This shaft carries one driven wheel of a field robot and takes its torque from a hollow-shaft reducer. From the tyre's middle plane, outward positive: the wheel hub has a 35 mm keyed bore from −7 to +40 mm with an M35 × 1.5 nut, 11 mm thick, outside it; two 30207 bearings (bore 35, cone 17 mm wide) have their cone backs at −19 and −80 mm, the inner one backed by an equal nut and a loose spacer between them setting the preload; a seal runs on 45 mm diameter from −17 to −9 mm; the reducer's 30 mm keyed bore spans −94 to −186 mm. The 760 mm tyre brings 2 kN upward, 0.8 kN sideways at the ground and 300 N m of peak torque, and the shop needs 40 a year.

Side force governs. Beside the hub the bending is 0.8 kN × 380 mm + 2 kN × 7 mm = 318 N m. The 35 mm section, less its keyway, has about 3.6 cm³, so it sees 89 MPa in every turn, with torque on top. Quenched and tempered 42CrMo4 leaves room for the notches.

It is turned between chuck and centre, and every diameter steps down from one collar.

- **Collar:** 45 mm, from −19 to −7 mm. Its inner face stops the outer bearing, its outer face stops the hub, and the seal runs on its rim.
- **Bearing seats:** the outer cone is pressed on, 0.015 mm over size. The inner seat is 0.015 mm under, so that its nut can push the cone against the spacer.
- **Tail:** 29.95 mm, to slide into the reducer.
- **Keyways:** 10 × 40 mm for the hub and 8 × 50 mm for the reducer, both closed.

The part in FreeCAD (millimetres):

```python
"""Axle."""

import math
import FreeCAD as App
import Part
from FreeCAD import Vector

SLIP = 0.05
TIGHT = 0.03
CONE_FIT = 0.015  # a bearing's seat is so much over size (k6), or under it (g6) where the cone slides
HUB_BACK = -7
HUB_END = 40
AXLE_D, AXLE_COLLAR, AXLE_TAIL_D, AXLE_TAIL, AXLE_NOSE = 35, 45, 30, -178, 54
AXLE_CONES = (-80, -19)  # the backs of the two bearing cones
AXLE_THREADS = ((-93, -78.5), (HUB_END - 2, AXLE_NOSE))  # M35 x 1.5
WHEEL_BEARING = (35, 72, 18.25, 17, 15)  # 30207: bore, outside, width, cone, cup
HUB_KEY, TAIL_KEY = (10, 8, 40, 5, 16), (8, 7, 50, 4, -140)  # DIN 6885: width, height, length, depth in the shaft, place


def chamfered(profile):
    """The (radius, z) points of a turned profile; a corner's third number is its chamfer."""
    corners = [Vector(corner[0], 0, corner[1]) for corner in profile]
    points = []
    for k, corner in enumerate(profile):
        here, beside = corners[k], [corners[n % len(corners)] for n in (k - 1, k + 1)]
        points += [here + (b - here).normalize() * corner[2] for b in beside] if len(corner) > 2 else [here]
    return points


def turn(profile):
    points = chamfered(profile)
    face = Part.Face(Part.makePolygon(points + points[:1]))
    return face.revolve(Vector(0, 0, 0), Vector(0, 0, 1), 360)


def key_seat(d, key):
    """A closed keyway on the +x side of a shaft."""
    w, _, length, deep, place = key
    x, r = d / 2 - deep, (w - TIGHT) / 2
    low, high = place - length / 2 + r, place + length / 2 - r
    a, b, c, e = Vector(x, r, low), Vector(x, r, high), Vector(x, -r, high), Vector(x, -r, low)
    slot = Part.Wire([
        Part.LineSegment(a, b).toShape(),
        Part.Arc(b, Vector(x, 0, high + r), c).toShape(),
        Part.LineSegment(c, e).toShape(),
        Part.Arc(e, Vector(x, 0, low - r), a).toShape(),
    ])
    return Part.Face(slot).extrude(Vector(deep + 1, 0, 0))


def cone_seats(d, fixed, cone, thread):
    """From a shaft's thread to its collar at fixed: the cone under the nut slides, and only the one at the collar is pressed on."""
    way = math.copysign(1, fixed - thread)
    step, loose, tight = fixed - way * (cone + 1), (d - CONE_FIT) / 2, (d + CONE_FIT) / 2
    return [((d - SLIP) / 2, thread), (loose, thread + way), (loose, step - way), (tight, step), (tight, fixed)]


AXLE_SEATS = cone_seats(AXLE_D, AXLE_CONES[1], WHEEL_BEARING[3], AXLE_THREADS[0][1])
AXLE = [(0, AXLE_TAIL), ((AXLE_TAIL_D - SLIP) / 2, AXLE_TAIL, 1), ((AXLE_TAIL_D - SLIP) / 2, AXLE_THREADS[0][0]), ((AXLE_D - SLIP) / 2, AXLE_THREADS[0][0], 1.2), *AXLE_SEATS,
        (AXLE_COLLAR / 2, AXLE_CONES[1], 1), (AXLE_COLLAR / 2, HUB_BACK, 1), ((AXLE_D - SLIP) / 2, HUB_BACK), ((AXLE_D - SLIP) / 2, AXLE_NOSE, 1.2), (0, AXLE_NOSE)]

part = turn(AXLE)
part = part.cut(key_seat(AXLE_D, HUB_KEY))
part = part.cut(key_seat(AXLE_TAIL_D, TAIL_KEY))

result = part
Part.show(result)
```
